Cables must cross an open slot in a vehicle's frame, through which a heavy arm swings. At each crossing they need a closed passage from the inner face of a 10 mm bulkhead to the outer face of a 3 mm wall, 76 mm in all. The fullest one takes a 13 mm cable and two of 10 mm. Its centre line lies 37 mm above the floor plate; the arm passes 107 mm above that plate, and an upright plate stands 31 mm to one side of the centre line. Lint and dropped yarn collect in the slot. The yearly need is 240.

Standard steel pipe of 42.4 x 2.6 mm in S235 does this with one saw cut and a rounding of both bore edges. It welds to both walls and closes the passage to lint all round.

The bore is 37.2 mm, or 1,087 mm². The three cables fill 290 mm² of it, about 27 %, so they pull through easily and another can follow later.

The outside fits the place: with a radius of 21.2 mm it stands 16 mm clear of the floor plate, 10 clear of the upright plate and 49 below the arm. There is room for a weld all round.

At 76 mm long the pipe ends flush with both faces. Nothing sticks out where cables turn off or where clamps and covers sit.

The saw leaves both edges of the bore sharp, and a cable that turns off over such an edge can chafe through to the steel. Both are therefore rounded to a radius of 1 mm before the pipe is welded in. Of the 2.6 mm wall, 1.6 stays flat at each end.

The model, in build123d:

```python
"""Conduit. Origin: its axis, at the inner face of the bulkhead; z runs along the pipe to the outer face of the wall."""

from build123d import *

SLOT_IN, SLOT_OUT = 470, 533
BULKHEAD_T, END_WALL_T = 10, 3
BAY_X = SLOT_IN - BULKHEAD_T
WALL_X = SLOT_OUT + END_WALL_T
CONDUIT_D = 42.4
CONDUIT_WALL = 2.6
CONDUIT_EDGE_R = 1  # cables turn off over both edges of the bore
LOW = (Align.CENTER, Align.CENTER, Align.MIN)


def holes(points, diameter, depth=None, on=Location()):
    """Holes at points of a face, through or that deep."""
    with Locations(*[on * Pos(*point) for point in points]):
        Hole(diameter / 2, depth)


with BuildPart() as conduit:
    Cylinder(CONDUIT_D / 2, WALL_X - BAY_X, align=LOW)
    holes([(0, 0)], CONDUIT_D - 2 * CONDUIT_WALL)
    fillet(conduit.edges().filter_by(GeomType.CIRCLE).sort_by(SortBy.RADIUS)[:2], CONDUIT_EDGE_R)

result = conduit.part
```
